Water for a fire monitor passes from a shut-off valve into the monitor's pedestal. A short connecting piece is to be designed.

- Datum: the pedestal's upright axis; distances run level toward the valve.
- Pedestal: aluminium, with a round socket of 76.2 mm. Its floor lies at 30 mm and the outside of the pedestal, a round column of 100 mm, at 50 mm. A 56 mm port leads on from the floor.
- Valve: brass, G 2 1/2 female thread. Its face lies at 70 mm and the thread is 22 mm deep.
- Flow 2271 l/min; pressure up to 14 bar.
- The joint at the pedestal is never opened; the valve must be removable.
- Fresh or dirty water, outdoors.
- 12 a year.

The socket's floor and the end of the valve's thread set the length: 70 + 22 − 30 = 62 mm. I turn it from 6061-T6 tube, 76 × 5 mm, which can be welded into the aluminium pedestal and slides into its socket with 0.2 mm of play.

G 2 1/2 is 75.2 mm outside, so the thread is cut almost straight from the tube. That end is turned down over 32 mm, 10 mm more than the valve takes up, so the thread has room to run out. The other 30 mm stay plain: up to 20 mm in the socket and at least 10 mm for the weld.

Under the thread 3.1 mm of wall remains, and 14 bar gives 1.4 × 66/(2 × 3.1) = 15 MPa. The 66 mm bore keeps the water at 11 m/s.

The valve is brass, and in dirty water it corrodes bare aluminium that touches it, until the thread wastes away or seizes. So I have the pipe anodised, 0.025 mm thick, before the valve goes on. This is done once it is welded into the pedestal, since the weld's heat would crack the film. A bead of epoxy round the pipe's inner end first closes the socket's gap, where acid from the bath would stay. Half of the film grows outward and adds 0.025/sin 27.5° = 0.05 mm to the thread's pitch diameter, so the thread is cut that much smaller. The pedestal goes into the bath too: I ask its designer to have its tapped holes plugged for it, and to paint the pedestal only afterwards. The thread goes in with sealant, which keeps the water out of it and, as the thread is parallel, also makes it tight.

The model, in build123d:

```python
"""Front pipe.

z runs along the pipe toward the valve, from the end on the socket's floor, 30 from the pedestal's axis.
MONITOR_X and MONITOR_VALVE_X are the places of the pedestal's axis and the valve's middle along the robot.
"""

from functools import cache
from build123d import *

MONITOR_X = -150
PIPE_D = 76
PIPE_WALL = 5
G25 = (75.2, 2.309)
VALVE_L = 140
PIPE_ENGAGED = 22
MONITOR_VALVE_X = -10
PIPE_SEAT = 30
VALVE_SEAT = VALVE_L / 2 - PIPE_ENGAGED
PIPE_START = MONITOR_X + PIPE_SEAT
FRONT_PIPE_L = MONITOR_VALVE_X - VALVE_SEAT - PIPE_START


def outline(corners):
    """A face through corners (x, y); a third number rounds the corner or, if negative, chamfers it."""
    if sum(a[0] * b[1] - a[1] * b[0] for a, b in zip(corners, corners[1:] + corners[:1])) < 0:
        corners = corners[::-1]
    with BuildSketch() as sketch:
        Polygon(*[c[:2] for c in corners], align=None)
        for x, y, size in (c for c in corners if len(c) > 2 and c[2]):
            corner = sketch.vertices().sort_by_distance((x, y, 0))[0]
            fillet(corner, size) if size > 0 else chamfer(corner, -size)
    return sketch.sketch


def spin(corners, plane=Plane.XY, mode=Mode.ADD):
    """Revolves corners (r, z) about the plane's normal."""
    revolve(plane.location * Plane.XZ.location * outline(corners), Axis(plane.origin, plane.z_dir), mode=mode)


def threaded_pipe(d, wall, thread, length, both=False):
    r, t, run = d / 2, thread[0] / 2, PIPE_ENGAGED + 10
    first = [(t, 0, -1.5), (t, run), (r, run + 0.5)] if both else [(r, 0, -0.5)]
    spin([(r - wall, 0), *first, (r, length - run - 0.5), (t, length - run), (t, length, -1.5), (r - wall, length)])


@cache
def make_front_pipe():
    """Anodised 0.025 thick once it is welded into the pedestal, since the valve is brass."""
    with BuildPart() as pipe:
        threaded_pipe(PIPE_D, PIPE_WALL, G25, FRONT_PIPE_L)
    return pipe.part


result = make_front_pipe()
```
